One piece should give all seven keys of a toy's remote their shape, spring and contact. Heights are from the top of the circuit board; y runs from tail to nose.

The board has a comb contact under each key, closed by a conducting spot of 4 mm. The case above has openings 0.45 mm larger than the keys all round. Its underside comes down to 4.8 mm and its face round the keys lies at 6.25 mm. Two ribs at x ±9.8, from y 33.6 to 87.6, end 0.8 mm above the board to hold the piece down.

Five keys of 13.6 x 9 mm stand at x 0, from y 38 at 11.3 mm pitch, the last with a pointed nose. Two of 10.4 x 11.4 mm stand at (±6.4, 23.5).

A five-year-old must feel the key give way, at less than 3 N, and it must come back by itself. 100,000 a year, indoors.

Silicone of 40 Shore A springs back and is soft enough for a child. It is pressed and cured onto seven carbon pills laid in the mould, so the contacts need no gluing.

The sheet is 0.8 mm thick, to fill the gap under the case's ribs. These stop at y 33.6, and with nothing to hold the sheet's tail, the two tail keys can lift about 1.8 mm before their webs catch in the case. So I ask the case's designer for a third rib, 1.2 mm wide and 20 mm long, across the sheet at y 14.8, which also ends 0.8 mm above the board. The sheet runs on to y 13.8 to lie under it: an edge at y 15.8 would leave only 0.9 mm beyond the tail keys' webs, too little for the rib. Each key stands on a slanting web all round it, which buckles under the finger and gives the click. Between two keys there are only 2.3 mm, so a web can run out just 1.1 mm. I make it tall instead: 3.7 mm high and 0.5 mm thick. Its top, at 4.5 mm, stays under the case. I expect it to buckle at about 2.3 N, to be tested.

The pills hang 0.8 mm over the board, which is the stroke. The keys rise to 8.65 mm, or 2.4 mm above the case's face, with rounded tops. Grooves 0.25 mm deep under the sheet lead from the keys to its edge, so trapped air does not stiffen them.

The part in CadQuery (millimetres):

```python
"""Key mat. Z up from the board. Each key stands on a tall slanting web that buckles under a finger; grooves let the air out from under it."""

import math
import cadquery as cq

RIM_Z = 16
KEY_TOP = 24.4
KEY, KEY_Y, KEY_PITCH, TAIL_KEY, TAIL_KEY_AT = (13.6, 9), 38, 11.3, (10.4, 11.4), (6.4, 23.5)
MAT_T, WEB, KEY_STROKE, PILL = 0.8, (0.5, 1.1, 3.7), 0.8, (4, 0.5)  # a key's web: thickness, run, rise; in 40 Shore A it buckles at about 2.3 N
KEY_BOARD = (26, 89)
KEY_BOARD_TOP = RIM_Z - 0.25


def outline(*corners):
    """A closed wire through corners (x, y); (x, y, r) is rounded."""
    face = cq.Face.makeFromWires(cq.Wire.makePolygon([cq.Vector(c[0], c[1], 0) for c in corners], close=True))
    for c in corners:
        if len(c) > 2 and c[2]:
            corner = cq.Vector(c[0], c[1], 0)
            nearest = min(face.Vertices(), key=lambda v: (v.Center() - corner).Length)
            face = face.fillet2D(c[2], [nearest])
    return face.outerWire()


def mirrored(*right):
    """A symmetric outline from the corners of its right half, bottom to top."""
    return outline(*right, *[(-c[0], *c[1:]) for c in right[::-1]])


def prism(wire, z0, z1, draft=0):
    """The outline at z0, drawn to z1 and narrowing on the way."""
    return (
        cq.Workplane("XY", origin=(0, 0, z0))
        .add(wire.moved(cq.Location(cq.Vector(0, 0, z0))))
        .toPending()
        .extrude(z1 - z0, taper=draft)
    )


def key_outlines():
    """Five keys in a column, the last with a pointed nose, and two side by side at the tail."""
    w, h, u, v = KEY[0] / 2, KEY[1] / 2, TAIL_KEY[0] / 2, TAIL_KEY[1] / 2
    column = [mirrored((w, -h, 1.3), (w, h, 1.3)).moved(cq.Location(cq.Vector(0, KEY_Y + k * KEY_PITCH, 0))) for k in range(4)]
    nose = mirrored((w, -h, 1.3), (w, h - 2, 2), (w - 3.4, h + 1, 2)).moved(cq.Location(cq.Vector(0, KEY_Y + 4 * KEY_PITCH, 0)))
    tail_corners = ((-u, -v, 1.4), (u - 1, -v, 3), (u, v - 4, 2), (u - 3.4, v, 2), (-u, v, 1.4))
    tail = [outline(*[(s * (TAIL_KEY_AT[0] + x), TAIL_KEY_AT[1] + y, r) for x, y, r in tail_corners][::s]) for s in (-1, 1)]
    return [*column, nose, *tail]


KEY_CENTRES = [(0, KEY_Y + k * KEY_PITCH) for k in range(5)] + [(s * TAIL_KEY_AT[0], TAIL_KEY_AT[1]) for s in (-1, 1)]

(t, run, rise), top = WEB, KEY_TOP - KEY_BOARD_TOP
level, lean, wide = MAT_T + rise, math.degrees(math.atan2(run, rise)), t * math.hypot(run, rise) / rise

mat = prism(
    mirrored((KEY_BOARD[0] / 2 + 0.4, 13.8, 2), (KEY_BOARD[0] / 2 + 0.4, 31), (11.4, 33), (11.4, 90.4, 2)), 0, MAT_T
)  # its tail reaches under the third rib, which the case still needs

for key in key_outlines():
    web = prism(key, level, MAT_T, -lean)
    stub = prism(key, level, top, 1).faces(">Z").edges().fillet(0.7)
    hollow = key.offset2D(run - wide)[0]
    mat = (
        mat.union(web)
        .union(stub)
        .cut(prism(hollow, MAT_T, level, lean))
        .cut(prism(hollow, 0, MAT_T))
    )

# each key carries a carbon pill
pills = (
    cq.Workplane("XY", origin=(0, 0, KEY_STROKE + PILL[1]))
    .pushPoints(KEY_CENTRES)
    .circle(PILL[0] / 2)
    .extrude(level - KEY_STROKE - PILL[1])
)
mat = mat.union(pills)

for x, y0, y1 in ((0, KEY_Y, 91), (-TAIL_KEY_AT[0], 13, TAIL_KEY_AT[1]), (TAIL_KEY_AT[0], 13, TAIL_KEY_AT[1])):
    mat = mat.cut(cq.Workplane("XY").center(x, (y0 + y1) / 2).rect(1.4, y1 - y0).extrude(0.25))

result = mat
```
